This guard keeps hands and wood dust off the lift gears on the left half of a loader's carriage. From the carriage's centre line and its 15.9 mm plate's lower edge, the plate's outline runs 284 mm left, slopes to 478 left at 219 up, and ends 632 up; M5 threads sit mid-thickness in its edges, halfway along the slope, 268.5 and 563.5 up the side, and 458 left on top. A 180 mm square gearbox adapter comes through, centred 255 left and 258.5 up, from 184 to 224 mm ahead of the plate's front, followed by a motor of the same size with 36 mm sockets reaching 135 above its centre; cables enter through a 50 mm grommet 443.5 up. A ram passes, its own sheet guard 90 mm from the centre line at the cover's front and its rack's teeth 93.4 mm from it further back, and a stop hangs below from 110 to 210 left. It comes off forwards for service; 40 a year.

The cover bears no load, so it is 1.52 mm DC01, laser-cut, with four flanges bent back over the plate's edges. They stiffen the front and carry the screw holes, which are reached from outside. Small gaps between flanges at the corners save welding them.

The front stands 203 mm ahead of the plate, so its sheet meets the adapter part-way along. A 186 mm window leaves 3 mm all round. A notch 44 mm wide goes up to 140 above the motor's centre, so the cover pulls off over the sockets with the motor in place, once its plugs are off. The grommet's hole is above it, 20 mm clear of the notch.

The front ends 95 mm from the centre line, 5 clear of the ram's guard; the top flange ends at 95.8, 2.4 clear of the rack's teeth. The lower flange has its full depth only from 215 outwards, to leave the stop free. If it ended there, it would leave an opening 120 mm wide, and 150 deep in front of the stop, through which an arm could reach up to the gears, which start about 190 mm above. So it runs on to 105.8 from the centre line, but only 140 deep: 12 short of the stop, whose rubber buffer swells when it is squeezed. The ram's foot, 100 from the centre line, can then rise to the flange's height, and passes it with 5.8 to spare. What the ram needs stays open: 42 mm beside it, and about 50 by 60 between its rails and the stop. Fingers or a flat hand can still reach up there. From below, then, the cover still doesn't keep hands off: the line's fence, whose doors stop the drives, must be in place before the loader runs. Powder coating suits dust and wiping.

CAD program (CadQuery, mm):

```python
"""Left cover."""

import math
import cadquery as cq

T1 = 1.52
T6 = 6.35
T13 = 12.7
T16 = 15.88
GRIND = 0.5
SEAT_T = T13 - GRIND
CLEAR = {4: 4.5, 5: 5.5, 6: 6.6, 8: 9, 10: 11, 12: 13.5, 16: 17.5, 20: 22}
BEAM_D = 254
BEAM_FRONT = -BEAM_D / 2
GROMMET_HOLE = 50
RAIL_30 = dict(w=28, h=26, waist=20.5, pitch=80, screw=8, bore=14, sink=12, high=45, gap=6, wide=60, long=97.4, steel=70, holes=40, deep=10)
MODULE = 2
RACK_PITCH_LINE = 22
LIFT_LEDGE_T = T6 - GRIND
PINION_TEETH, IDLER_TEETH = 30, 67
PINION_R, IDLER_R = MODULE * PINION_TEETH / 2, MODULE * IDLER_TEETH / 2
COVER_W, COVER_Z, COVER_H, COVER_FRONT = 960, 2080, 635, -428
COVER_CUT_W, COVER_CUT_H = 195, 220
COVER_GAP = 95
COVER_LOW_GAP = 215
LIP_GAP, LIP_D = 105, 140  # the lower flange runs on in front of the stop: its end from the centre line, clear of the ram's foot, and its depth
COVER_CHAIN_GAP = 436
BLOCK_PAD_T = 25
PLATE_BACK = BEAM_FRONT - SEAT_T - RAIL_30["high"] - BLOCK_PAD_T
RAM_W = 127
DRIVE_X = -(RAM_W / 2 + LIFT_LEDGE_T + RACK_PITCH_LINE + 2 * IDLER_R + PINION_R)
LIFT_DRIVE_Z = 2340
MOTOR_WINDOW, SOCKET_NOTCH, MOTOR_GROMMET_Z = 186, (44, 140), 2525
UP = cq.Vector(0, 0, 1)


def cover_corners(inset):
    """The carriage's left half from its lower to its upper edge, as (x, height above the cover's underside)."""
    cut = math.atan2(COVER_CUT_H, COVER_CUT_W)
    return [(-(COVER_W / 2 - COVER_CUT_W - inset * math.tan(cut / 2)), inset),
            (-(COVER_W / 2 - inset), COVER_CUT_H + inset * math.tan(math.pi / 4 - cut / 2)),
            (-(COVER_W / 2 - inset), COVER_H - inset)]


def cover_screws(z):
    """Where the screws of the cover stand, and which way they face: on the slope, twice on the side, and on top."""
    return [((-(COVER_W - COVER_CUT_W) / 2, COVER_CUT_H / 2, z), (-COVER_CUT_H, -COVER_CUT_W, 0)),
            *[((-COVER_W / 2, y, z), (-1, 0, 0)) for y in (COVER_CUT_H + 50, COVER_H - 70)],
            ((-(COVER_W + 2 * COVER_CHAIN_GAP) / 4, COVER_H, z), (0, 1, 0))]


def cover_half(low_gap):
    """A front with four flanges that reach back over the carriage plate's edges; its outer face lies on z = 0. It pulls off past the ram's guard."""
    bend, depth, relief = 2 * T1, PLATE_BACK - COVER_FRONT, 0.8
    low, waist, top = (cq.Vector(x, y, 0) for x, y in cover_corners(bend))
    folds = [(cq.Vector(-low_gap, low.y, 0), low), (low, waist), (waist, top), (top, cq.Vector(-COVER_GAP, top.y, 0))]
    cover = (
        cq.Workplane("XY")
        .polyline([(-COVER_GAP, low.y), (low.x, low.y), (waist.x, waist.y), (top.x, top.y), (-COVER_GAP, top.y)])
        .close()
        .extrude(-T1)
    )
    for start, end in folds:
        along = (end - start).normalized()
        outward = UP.cross(along)
        flange = (
            cq.Workplane(cq.Plane(origin=start + along * relief, xDir=outward, normal=along))
            .moveTo(-T1, 0)
            .lineTo(0, 0)
            .tangentArcPoint((bend, -bend), relative=False)
            .lineTo(bend, -depth)
            .lineTo(bend - T1, -depth)
            .lineTo(bend - T1, -bend)
            .tangentArcPoint((0, -T1), relative=False)
            .lineTo(-T1, -T1)
            .close()
            .extrude((end - start).Length - 2 * relief)
        )
        cover = cover.union(flange)
    for place, outward in cover_screws(T16 / 2 - depth):
        cover = cover.cut(cq.Workplane(cq.Plane(origin=place, normal=outward)).circle(CLEAR[5] / 2).extrude(-T1))
    return cover


# room for the stop and its buffer
stop_room = (
    cq.Workplane("XY")
    .box(COVER_LOW_GAP, 4 * T1, -COVER_FRONT, centered=(False, True, False))
    .translate((-COVER_LOW_GAP, 0, COVER_FRONT - LIP_D))
)

drive = cq.Workplane("XY", origin=(DRIVE_X, LIFT_DRIVE_Z - COVER_Z, 0))
window = drive.rect(MOTOR_WINDOW, MOTOR_WINDOW).extrude(-T1).edges("|Z").fillet(6)
# passes the motor's sockets
notch = (
    cq.Workplane("XY", origin=(DRIVE_X, LIFT_DRIVE_Z - COVER_Z + SOCKET_NOTCH[1] / 2, 0))
    .rect(*SOCKET_NOTCH)
    .extrude(-T1)
    .edges("|Z")
    .fillet(6)
)
grommet = (
    cq.Workplane("XY", origin=(DRIVE_X, MOTOR_GROMMET_Z - COVER_Z, 0))
    .circle(GROMMET_HOLE / 2)
    .extrude(-T1)
)

result = cover_half(LIP_GAP).cut(stop_room).cut(window).cut(notch).cut(grommet)
```
